Torque of up to 2 N m has to pass from a servo to the part of a camera head that it turns, 80 times in a year's production. Measured from the servo's ears along its shaft, a 25-tooth spline of 5.9 mm outside and 5.4 mm root diameter runs from 12 to 15.4 mm and has an M3 thread in its end, a 12 × 21 × 5 mm bearing in a fixed plate ends at 30 mm, and the driven part's face lies at 41.5 mm. That driven part has a 19.6 mm bolt circle, with a 12 mm bore and M3 threads in one joint, and a 12.2 mm bore and 3.4 mm holes in the other, and the hub must seat on the servo's shaft without being stopped by the bearing.

Everything here lies round one axis, so the hub is turned from aluminium 6061-T6 and its spline is broached.

The spline is the loaded place. At a mean radius of 2.8 mm, 2 N m gives about 710 N over 25 teeth, 2.6 mm long, or some 44 MPa on their flanks. An undercut, 6.4 mm wide and 0.8 mm high, ends the teeth. The broach runs out there, and its chips fall free of the seat.

An 11.99 mm shank slides into the bearing. The neck above is 13.6 mm and starts 0.4 mm beyond the bearing, so the hub seats on the servo alone. A 6.5 mm bore lets the M3 screw and its key down to the shaft.

The flange is 25 mm across and 5 mm thick, with a 2 mm pilot for the driven part. Four 3.4 mm holes and four M3 threads alternate on the bolt circle, so one hub suits both joints.

The part in FreeCAD (millimetres):

```python
"""Servo hub."""

import math
import FreeCAD as App
import Part
from FreeCAD import Vector

PATTERN_R = 9.8  # hub pattern: holes on a 19.6 circle
PATTERN_BORE = 12
HUB_D = 25
SPLINE = (5.9, 5.4, 25)  # 25-tooth servo spline
SPLINE_Z = (12, 15.4)
BLOCK_H = 24
BLOCK_T = 6
HEAD_BEARING = (12, 21, 5)  # 6801-2RS
SERVO_HUB = (36.5, 41.5)  # its flange above the servo's ears
SERVO_HUB_NECK = 13.6
SERVO_HUB_FLOAT = 0.4  # between neck and bearing, so that the hub seats on the servo's shaft alone
SPLINE_RELIEF = (6.4, 0.8)  # the undercut in which the broach runs out and its chips fall free: diameter, width
SERVO_HUB_FLOOR = 18.4
SERVO_HUB_BORE = 6.5
PILOT_L = 2
CLEAR = {3: 3.4, 4: 4.5}
LEAD_IN = 0.4
SLIP = 0.02  # half of it is taken off the shank's diameter for the bearing, and twice it off the pilot's


def pattern(start):
    """Four holes of the hub pattern."""
    return [(PATTERN_R * math.cos(math.radians(a)), PATTERN_R * math.sin(math.radians(a))) for a in range(start, 360, 90)]


def turned(*points):
    """A solid of revolution about z through (radius, z) corners."""
    corners = [Vector(r, 0, z) for r, z in points]
    profile = Part.Face(Part.makePolygon(corners + corners[:1]))
    return profile.revolve(Vector(0, 0, 0), Vector(0, 0, 1), 360)


def spline_points():
    return [(SPLINE[k % 2] / 2 * math.cos(math.pi * k / SPLINE[2]), SPLINE[k % 2] / 2 * math.sin(math.pi * k / SPLINE[2])) for k in range(2 * SPLINE[2])]


def servo_hub_profile():
    shaft, pilot, c = (HEAD_BEARING[0] - SLIP / 2) / 2, (PATTERN_BORE - 2 * SLIP) / 2, LEAD_IN
    (back, face), step = SERVO_HUB, BLOCK_H + BLOCK_T + SERVO_HUB_FLOAT
    return [(shaft - c, SPLINE_Z[0]), (shaft, SPLINE_Z[0] + c), (shaft, step), (SERVO_HUB_NECK / 2, step), (SERVO_HUB_NECK / 2, back), (HUB_D / 2 - c, back), (HUB_D / 2, back + c),
            (HUB_D / 2, face), (pilot, face), (pilot, face + PILOT_L - c), (pilot - c, face + PILOT_L)]


top = SERVO_HUB[1] + PILOT_L
hub = turned((0, SPLINE_Z[0]), *servo_hub_profile(), (0, top))
hub = hub.cut(Part.makeCylinder(SERVO_HUB_BORE / 2, top - SERVO_HUB_FLOOR, Vector(0, 0, SERVO_HUB_FLOOR)))
hub = hub.cut(Part.makeCylinder(CLEAR[3] / 2, top))

corners = [Vector(x, y, SPLINE_Z[0]) for x, y in spline_points()]
spline = Part.Face(Part.makePolygon(corners + corners[:1]))
hub = hub.cut(spline.extrude(Vector(0, 0, SPLINE_Z[1] - SPLINE_Z[0])))
hub = hub.cut(Part.makeCylinder(SPLINE_RELIEF[0] / 2, SPLINE_RELIEF[1], Vector(0, 0, SPLINE_Z[1] - SPLINE_RELIEF[1])))

for x, y in pattern(45):
    hub = hub.cut(Part.makeCylinder(CLEAR[3] / 2, top, Vector(x, y, 0)))
for x, y in pattern(0):
    hub = hub.cut(Part.makeCylinder(1.5, top, Vector(x, y, 0)))

result = hub.removeSplitter()
Part.show(result)
```
